Background: a sealed toy block has a lace hole running aslant through its hollow inside, past four loose magnets. This piece lines the hole and keeps three of the magnets in place.

Datum: z along the hole from its mouth, y the direction in which lid and liner enter the shell.

- The lid's sleeve meets it at z = 10, the shell's at z = 45.5. Both end faces are parallel, 20 degrees off square; the shell's faces back toward -y.
- Cradles in shell and lid are bored 7.3 mm round the axis.
- 8 mm balls, each needing an 8.4 mm room, centre on (4.6, 6.3, 12.7), (-3.0, 6.7, 32.2) and (-0.2, -7.3, 25.0). The first two lie in bosses, bored about 8.5 mm and open toward -y, which this piece must shut.
- A 3.5 mm lace passes. No wash water may reach the magnets.
- Quantity: 60,000 a year.

This is a tube first and a magnet stop second. I mould it in ABS so that it can be glued to the block's walls, parted along its length, with two side cores meeting in the middle of the bore.

The outside is 7.0 mm, which leaves 0.15 mm all round in the cradles. The bore is 4.0 mm in the middle and widens toward both ends for the cores.

The ends slant 20 degrees to match the sleeves. Pushing the liner in closes one glue line and pushing the lid on closes the other, where square ends would only scrape the glue off.

Two fins, 5.6 mm wide and 1.6 thick, enter the open bosses and stop their balls. Shallow dimples in the tube keep two of the balls free: they centre about 7.3 mm from the axis, but tube and ball room together want 3.5 + 4.2 = 7.7 mm. The tube itself then stops the third ball.

The part in CadQuery (millimetres):

```python
"""Block liner, drawn where it lies in the block: the origin is the middle of the block's long face, and z points into the block.
The brief's datum is the plane BLOCK_BORE."""

from math import cos, radians, sin
import cadquery as cq

SIDE = 30.0                                   # edge of the hexagon that two blocks make
DEPTH = SIDE * sin(radians(60))               # a block's long face to its short face
DRAFT = 0.6                                   # degrees, on the fins and in the bore
BALL = 8.0                                    # N52: two balls 9.6 apart pull with 6.8 N
SKIN = 0.8
BALL_PLAY = 0.4                               # lets a ball turn its poles to any neighbour
POCKET = BALL + BALL_PLAY
POCKET_IN = SKIN + POCKET / 2
TUBE_OD = 7.0
BLADE_T = 1.6
BLOCK_FACES = (-60, 0, 60)                    # normals of the three small faces, from z
BORE_MOUTH = (-24, -8.8, 0)                   # on the long face; set in from the corner to clear the weld
BLOCK_WAIST = 4.0                             # the bore's least diameter, in the middle of the liner
BORE_RISE, BORE_CROSS = 29, 21                # degrees off the long face, and off the flat sides
TUBE_FROM, TUBE_L, FIN_W = 10.0, 35.5, 5.6    # the liner, along the bore
SCARF = 20                                    # degrees: its ends slant, so that closing the lid shuts both glue lines
X, Y, Z = (1, 0, 0), (0, 1, 0), (0, 0, 1)


def turn(axis, angle):
    """A turn about an axis through the origin."""
    return cq.Location((0, 0, 0), axis, angle)


FLIP = turn(X, 180)


def block_face(angle):
    """The middle of one of a block's small faces; z is the outward normal."""
    return turn(Y, angle) * cq.Location((0, 0, DEPTH))


DRAW = turn(Y, -BORE_RISE)  # a block's moulds open square to its bore, and its ribs and bosses lean that way
BLOCK_BORE = cq.Location(BORE_MOUTH) * DRAW * turn(Z, BORE_CROSS) * turn(X, 90) * turn(Y, 90)  # z along the bore, y along the draw
LINER_MIDDLE = BLOCK_BORE * cq.Location((0, 0, TUBE_FROM + TUBE_L / 2))
LINER_HALVES = [LINER_MIDDLE, LINER_MIDDLE * FLIP]


def dimple(place):
    """The room that a block's ball takes out of a wall."""
    return cq.Workplane(cq.Plane(place * turn(X, 90))).sphere(POCKET / 2)


def mouth(start, diameter, draft=DRAFT):
    """A hole that is drafted for its core, such as one end of a stringing bore: from that plane outward."""
    return cq.Workplane(cq.Plane(start)).circle(diameter / 2).extrude(2 * SIDE, taper=-draft)


LONG_FACE = FLIP
SHARP_FLANK, SHORT_FACE = (block_face(angle) for angle in BLOCK_FACES[:2])  # flanks, by the mouth that is nearest


def in_draw(face):
    """At the pocket behind one of a block's faces, with z along the draw."""
    return cq.Location((face * cq.Location((0, 0, -POCKET_IN))).toTuple()[0]) * DRAW


# the tube, between its two slanting ends
between_ends = (
    cq.Workplane(cq.Plane(LINER_MIDDLE * turn(X, -SCARF)))
    .rect(2 * SIDE, 2 * SIDE)
    .extrude(TUBE_L / 2 * cos(radians(SCARF)), both=True)
)
liner = (
    cq.Workplane(cq.Plane(LINER_MIDDLE))
    .circle(TUBE_OD / 2)
    .extrude(TUBE_L, both=True)
    .intersect(between_ends)
)

for face in (SHARP_FLANK, SHORT_FACE):  # a fin into each of the shell's saddles stops its ball
    ball_x, ball_y, ball_z = (BLOCK_BORE.inverse * in_draw(face)).toTuple()[0]
    root = BLOCK_BORE * cq.Location((ball_x, 0, ball_z)) * turn(X, -90)
    fin = cq.Workplane(cq.Plane(root)).rect(FIN_W, BLADE_T).extrude(ball_y - POCKET / 2, taper=DRAFT)
    liner = liner.union(fin)

for face in (SHORT_FACE, LONG_FACE):  # the tube itself stops the long face's ball
    liner = liner.cut(dimple(in_draw(face)))

for start in LINER_HALVES:
    liner = liner.cut(mouth(start, BLOCK_WAIST))

result = liner
```
